At the end of each drone arm a housing joins the arm to a motor and shelters the speed controller. Datum: where the arm's level axis meets the rotor's upright axis, z up, mm.

The arm is a tube 50 across and 48.4 inside, ending 57.5 from the rotor's axis. It has a 3.3 rivet hole in its underside, 68 from that axis. The motor stands on a plate with its underside at z 12, held by four M3 screws at radius 53, on bearings 38°, 142°, 218° and 322° from the outward direction. The plate's tips reach radius 56. The motor's bell is 94 across and starts at z 23. The propeller turns above z 45.

The controller hangs under the plate. Its leads loop out to radius 53 and down to z -27, and it needs air from the rotor's wash.

Thrust reaches 85 N, torque 3 N m. Used in rain. Six per aircraft, 900 a year.

900 a year of a cup with a neck, bosses and vents pays for a small mould. I choose PA6 with 30% glass for stiffness, and paint it.

The cup is 116 mm across and runs from z -32 to 30, so the motor sits partly sunk in it and the lead loop clears the floor. The wall is 1.1 mm at the rim and about 1.8 mm at the arm's axis, where the mould parts; both sides have draft from there.

The neck takes 22.5 mm of the tube in a 50.3 mm seat for adhesive, against a shoulder that stops it. A slide forms it. At the neck's mouth thrust bends it with 85 x 80 = 6.8 N m. A drilled hole underneath takes a rivet that backs the bond.

Four bosses, grown into the wall, hold brass inserts for the plate's screws. Eight 10 mm vents in the floor let the wash through and drain rain.

CAD program (build123d, mm):

```python
"""Motor pod."""

import math
from build123d import *

TUBE_D = 50
TUBE_BOND = 0.3
RIVET_HOLE_D = 3.3
POD_RIVET = 68
POD_R, POD_TOP, POD_BOTTOM, POD_EDGE, POD_WALL, POD_RIM, POD_DRAFT, CORE_DRAFT = 58, 30, -32, 15, 1.4, 1.1, 0.8, 0.6
POD_NECK_END, POD_SHOULDER, POD_NECK_R, POD_THROAT_D = 80, 57.5, 27, 47.6
BOSS_R, BOSS_TURNS, BOSS_D = 53, (38, 142, 218, 322), 7.6  # part of the wall, two of them beside the neck
INSERT_D, INSERT_L, VENT_R, VENT_D, VENTS = 4, 5, 22, 10, 8
SEAT_Z = 12
FOOT = (Align.CENTER, Align.CENTER, Align.MIN)
HEAD = (Align.CENTER, Align.CENTER, Align.MAX)


def tan(angle):
    return math.tan(math.radians(angle))


def polar(radius, angle, across=0.0):
    """The point so far out along that bearing, and so far to its left."""
    return Vector(radius, across).rotate(Axis.Z, angle)


def bar(start, end, width):
    start, end = Vector(start), Vector(end)
    with BuildSketch() as strip:
        SlotCenterPoint((start + end) / 2, end, width)
    return strip.sketch


def pod_outside():
    with BuildPart() as pod:
        with BuildSketch(Plane.XZ) as section:
            Polygon((0, POD_BOTTOM), (POD_R + POD_BOTTOM * tan(POD_DRAFT), POD_BOTTOM), (POD_R, 0),
                    (POD_R - POD_TOP * tan(POD_DRAFT), POD_TOP), (0, POD_TOP), align=None)
            fillet(section.vertices().group_by(Axis.Y)[0].sort_by(Axis.X)[-1], POD_EDGE)
        revolve(axis=Axis.Z)
        with Locations(Location((-POD_NECK_END, 0, 0), (0, 90, 0))):
            Cone(POD_NECK_R - 0.3, POD_NECK_R + 1.2, POD_NECK_END - 34, align=FOOT)
    return pod.part


BOSSES = [polar(BOSS_R, turn) for turn in BOSS_TURNS]


def pod_cup():
    rim, floor = POD_R - POD_TOP * tan(POD_DRAFT) - POD_RIM, POD_BOTTOM + POD_WALL
    with BuildPart() as cup:
        with Locations((0, 0, floor)):
            Cone(rim - (POD_TOP - floor) * tan(CORE_DRAFT), rim, POD_TOP - floor, align=FOOT)
        fillet(cup.edges().sort_by(Axis.Z)[0], POD_EDGE - POD_WALL)
    return cup.part


def pod_room():
    """The inside of the cup, round its four cored bosses. The motor's plate is screwed to them and leaves the cup open between its tips."""
    height = SEAT_Z - POD_BOTTOM
    with BuildPart() as boss:
        with BuildSketch():
            add(bar((0, 0), (BOSS_D, 0), BOSS_D))
        extrude(amount=-height, taper=-CORE_DRAFT)
        Hole(INSERT_D / 2, INSERT_L + 0.5)
        Cone(INSERT_D / 2 - height * tan(0.5), INSERT_D / 2, height, align=HEAD, mode=Mode.SUBTRACT)
    with BuildPart() as room:
        add(pod_cup())
        with Locations(*[Location((*tuple(place)[:2], SEAT_Z), turn) for place, turn in zip(BOSSES, BOSS_TURNS)]):
            add(boss.part, mode=Mode.SUBTRACT)
    return room.part


def pod_vents():
    """They drain the cup, and let the rotor's wash down past the controller's fins."""
    with BuildPart() as vents:
        with Locations((0, 0, POD_BOTTOM)), PolarLocations(VENT_R, VENTS, 180 / VENTS):
            Cylinder(VENT_D / 2, POD_WALL, align=FOOT)
    return vents.part


def pod_bore():
    seat = (TUBE_D + TUBE_BOND) / 2
    with BuildPart() as bore:
        with Locations(Location((-POD_SHOULDER, 0, 0), (0, 90, 0))):
            Cone(seat + (POD_NECK_END - POD_SHOULDER) * tan(0.5), seat, POD_NECK_END - POD_SHOULDER, align=HEAD)
            Cone(POD_THROAT_D / 2, POD_THROAT_D / 2 - 0.3, 20, align=FOOT)
        add(pod_cup(), mode=Mode.SUBTRACT)
        add(bore.solids().sort_by(SortBy.VOLUME)[-1], mode=Mode.REPLACE)
    return bore.part


with BuildPart() as pod:
    add(pod_outside())
    for hollow in (pod_room(), pod_vents(), pod_bore()):
        add(hollow, mode=Mode.SUBTRACT)
    with Locations((-POD_RIVET, 0, 0)):
        Cylinder(RIVET_HOLE_D / 2, TUBE_D, align=HEAD, mode=Mode.SUBTRACT)

result = pod.part
```
